An oil-filled cable box on an underwater machine has a flat clear lid that must seal to a flat steel rim. The rim's opening is 256 × 176 mm. Ten spacer sleeves, 10 mm in diameter, stand on a rectangle of 304 × 224 round the same centre, and hold the lid 3.2 mm above the rim. Inside is hydraulic oil, about 0.05 MPa above the sea water outside, down to 20 m. The seal has to go back in the same place each time the box is opened; two a year are built.

With the gap fixed at 3.2 mm by the sleeves, thickness decides the squeeze: 4 mm gives 0.8 mm, or 20 percent, however hard the screws are tightened. NBR stands both the oil and the sea water.

The sleeves also find its place. Their inner sides leave 294 × 214, so the gasket is 293 × 213 outside, with half a millimetre of play all round. No screw passes through it, so there are no holes to leak.

It is a plain frame 8 mm wide, which ends about 10 mm short of the rim's opening and so lies wholly on steel. It is laser-cut in one piece from sheet, because a joined cord would have a seam, and a mould would never pay at this number.

CAD program (CadQuery, mm):

```python
"""Junction gasket. It lies inside the ring of sleeves, which centre it."""

import cadquery as cq

JUNCTION = (280, 200, 130)
GASKET_T = 4
GASKET_W = 8
LID_SLEEVE_D = 10

size = [side + 24 - LID_SLEEVE_D - 1 for side in JUNCTION[:2]]
opening = [side - 2 * GASKET_W for side in size]

window = cq.Workplane("XY").rect(*opening).extrude(GASKET_T).edges("|Z").fillet(4)

result = cq.Workplane("XY").rect(*size).extrude(GASKET_T).edges("|Z").fillet(12).cut(window)
```
